Plug-in sensor modules on a robot car must look ahead or behind. This piece stands upright on the deck, holds one module's two sockets and passes their 16 lines down to the deck.

Heights are from the deck's top.

- Sockets: two rows of 8 pins, 2.54 mm pitch, rows upright and 22.86 mm apart, centred 15 mm up. Each strip is 2.5 mm wide; its pins are 0.25 x 0.6 mm.
- Deck: 1.6 mm thick, with a round-ended slot 18.2 x 1.8 mm. Eight lands at 2 mm pitch lie along each long side, and each must meet its own contact.
- Pushing a module in: 25 N, level, at 15 mm.
- The next one stands 29 mm away, centre to centre.
- Pupils fit it with a soldering iron.
- 9,000 a year.

Sixteen lines have to turn from upright to level without a connector. A 1.6 mm FR4 plate does it with its own tracks, and its foot is soldered straight into the deck. It is etched and routed.

The foot is 17 wide, room for eight contacts at 2 mm pitch on each face. The slot's round ends leave it 0.1 mm of play each way, so no contact can reach its neighbour's land. It is 4.8 long and stands 3.2 mm out below the deck, enough for an iron in a pupil's hand.

A module's push gives 25 x 15 = 375 N mm at the foot, or 52 MPa, which the laminate bears easily. The solder joints are the weaker link, and are to be tested.

The plate is 28 wide: 1.3 mm beyond the socket strips, and 1 mm short of the next plate. The pin holes are 1 mm. A low crest tops the upper edge.

CAD program (CadQuery, mm):

```python
"""Socket plate, drawn lying flat: +y is up once fitted, y = 0 is the deck's top, and the sockets go on the face at z = T."""

import cadquery as cq

T = 1.6  # laminate
RELIEF = 0.5  # radius routed into the root of a tab, so that its shoulder seats
LEAD_IN = 0.5  # chamfer on the tip of a tab
TAB_L = 4.8  # tabs that the buyer solders
PITCH = 2.54
PLATE_W, PLATE_H, PLATE_R = 28, 29, 2.5
CREST_W, CREST_H, CREST_SLOPE = 13, 1.5, 2
PLATE_FOOT_W = 17
BUS_ROWS, BUS_WAYS, BUS_HIGH = 22.86, 8, 15
STRIP_HOLE = 1

crest = [(CREST_W / 2 + CREST_SLOPE, PLATE_H), (CREST_W / 2, PLATE_H + CREST_H), (-CREST_W / 2, PLATE_H + CREST_H), (-CREST_W / 2 - CREST_SLOPE, PLATE_H)]
blank = (
    cq.Workplane("XY")
    .polyline([(-PLATE_W / 2, 0), (PLATE_W / 2, 0), (PLATE_W / 2, PLATE_H), *crest, (-PLATE_W / 2, PLATE_H)])
    .close()
    .extrude(T)
    .edges("|Z")
    .fillet(PLATE_R)
)

reliefs = cq.Workplane("XY").rarray(PLATE_FOOT_W + 2 * RELIEF, 1, 2, 1).circle(RELIEF).extrude(T)
tab = (
    cq.Workplane("XY")
    .polyline([
        (PLATE_FOOT_W / 2, 0),
        (PLATE_FOOT_W / 2, LEAD_IN - TAB_L),
        (PLATE_FOOT_W / 2 - LEAD_IN, -TAB_L),
        (LEAD_IN - PLATE_FOOT_W / 2, -TAB_L),
        (-PLATE_FOOT_W / 2, LEAD_IN - TAB_L),
        (-PLATE_FOOT_W / 2, 0),
    ])
    .close()
    .extrude(T)
)
holes = (
    cq.Workplane("XY", origin=(0, BUS_HIGH, 0))
    .rarray(BUS_ROWS, PITCH, 2, BUS_WAYS)
    .circle(STRIP_HOLE / 2)
    .extrude(T)
)
plate = blank.cut(reliefs).union(tab).cut(holes)

result = plate
```
